- The rotating top of a drone's outrunner motor: it joins shaft, magnet ring, cooling fan and propeller hub.
- Datum: top of the upper bearing's inner ring (20 bore, 27 outside), z up.
- Shaft: 20 mm steel; its 26 mm head starts at z = 24.
- Magnet ring: 151.06 inside, 157 outside, top at z = 2.5; magnets end at z = −3.
- Fixed windings reach z = 0.5 between radii 50 and 68. They need cooling air drawn upward.
- Fan: seats at z = 6.5 on six M4 screws at radius 70; open inside radius 34.
- Propeller hub: underside at z = 12, 66 across, four M6 screws on a 46 circle, with a 33 mm counterbore 12.3 deep.
- Loads: 690 N lift, 42 N m torque, an estimated 67 N m reversing tilt, 2,500 rpm.
- Outdoors, spray and dust. 2,000 a year.

The hard part is the reversing tilt, which works at the shaft's seat. A seat ending at the hub's face would be 12 mm long and see 6 × 67,000 / (20 × 12²) = 140 MPa at its ends. A 32 mm boss carries the seat on into the hub's counterbore, to 23.5 mm, short of a 0.5 mm chamfer. The pressure falls to 36 MPa, below the roughly 70 MPa that 0.06 mm of interference gives, so the fit doesn't gap.

Most of the bell is a 4 mm plate, 157 mm across. Cut from bar, most of the metal would be chips, so 6061 is forged to a blank, then turned, milled and drilled.

The plate's underside is 2 mm above the windings. A 151 mm spigot, 4 mm deep, centres the magnet ring for bonding. Six rounded windows between radii 38 and 66 let air through, and the fan's M4 threads sit in the rim between them. A 26 mm neck rests only on the bearing's inner ring.

CAD program (FreeCAD, mm):

```python
"""Motor bell. Heights are 98 more than the brief's: its datum, the top of the bearing's inner ring, is at z = TOWER_TOP."""

import math
import FreeCAD as App
import Part
from FreeCAD import Vector

MOTOR_D = 157
TOWER_TOP = 98
SHAFT_D = 20
BELL_Z = 100.5
BELL_T = 4
BELL_TOP = 110
BELL_SPIGOT = 151
BELL_BOSS_D, BELL_BOSS_TOP, SHAFT_GRIP = 32, 122, 0.06  # the boss lengthens the shaft's press fit, which carries the rotor's tilting moment; it stands clear inside the hub
VENTS = 6
FAN_SCREW_R = 70
HUB_D = 66
HUB_PCD = 46


def polar(r, angle):
    return r * math.cos(math.radians(angle)), r * math.sin(math.radians(angle))


def sector(r0, r1, start, end, z):
    middle = (start + end) / 2
    a, b, c = [Vector(*polar(r1, angle), z) for angle in (start, middle, end)]
    d, e, f = [Vector(*polar(r0, angle), z) for angle in (end, middle, start)]
    return Part.Face(Part.Wire([
        Part.Arc(a, b, c).toShape(),
        Part.makeLine(c, d),
        Part.Arc(d, e, f).toShape(),
        Part.makeLine(f, a),
    ]))


def turned(*corners):
    """The half section (radius, height) revolved about the Z axis."""
    points = [Vector(r, 0, z) for r, z in corners]
    face = Part.Face(Part.makePolygon(points + points[:1]))
    return face.revolve(Vector(0, 0, 0), Vector(0, 0, 1), 360)


def drill(shape, d, spots, start, end):
    return shape.cut([Part.makeCylinder(d / 2, end - start, Vector(x, y, start)) for x, y in spots])


def vent(r0, r1, half_angle, corner, start, end):
    hole = sector(r0, r1, -half_angle, half_angle, start).extrude(Vector(0, 0, end - start))
    uprights = [e for e in hole.Edges if abs(e.BoundBox.ZLength - (end - start)) < 0.01]
    return hole.makeFillet(corner, uprights)


HUB_BOLTS = [polar(HUB_PCD / 2, 45 + 90 * k) for k in range(4)]
FAN_SCREWS = [polar(FAN_SCREW_R, 360 / VENTS * (k + 0.5)) for k in range(VENTS)]

top, bore, spigot, boss = BELL_Z + BELL_T, (SHAFT_D - SHAFT_GRIP) / 2, BELL_SPIGOT / 2, BELL_BOSS_D / 2
bell = turned((bore, TOWER_TOP), (13, TOWER_TOP), (15.5, BELL_Z), (spigot - 4, BELL_Z), (spigot - 2, BELL_Z - 4), (spigot - 0.4, BELL_Z - 4), (spigot, BELL_Z - 3.6), (spigot, BELL_Z), (MOTOR_D / 2, BELL_Z), (MOTOR_D / 2, top),
              (HUB_D / 2, top), (HUB_D / 2, BELL_TOP), (boss, BELL_TOP), (boss, BELL_BOSS_TOP - 0.5), (boss - 0.5, BELL_BOSS_TOP), (bore + 0.5, BELL_BOSS_TOP), (bore, BELL_BOSS_TOP - 0.5))

# the inside corners on the underside of the plate
corners = [e for e in bell.Edges
           if isinstance(e.Curve, Part.Circle)
           and abs(e.Curve.Center.z - BELL_Z) < 0.001
           and min(abs(e.Curve.Radius - 15.5), abs(e.Curve.Radius - (spigot - 4))) < 0.001]
bell = bell.makeFillet(3, corners)

opening = vent(38, 66, 22, 8.2, BELL_Z, top)
bell = bell.cut([opening.rotated(Vector(0, 0, 0), Vector(0, 0, 1), 360 / VENTS * k) for k in range(VENTS)])
bell = drill(bell, 6, HUB_BOLTS, TOWER_TOP, BELL_TOP)
bell = drill(bell, 4, FAN_SCREWS, TOWER_TOP - 2, top)

result = bell.removeSplitter()
Part.show(result)
```
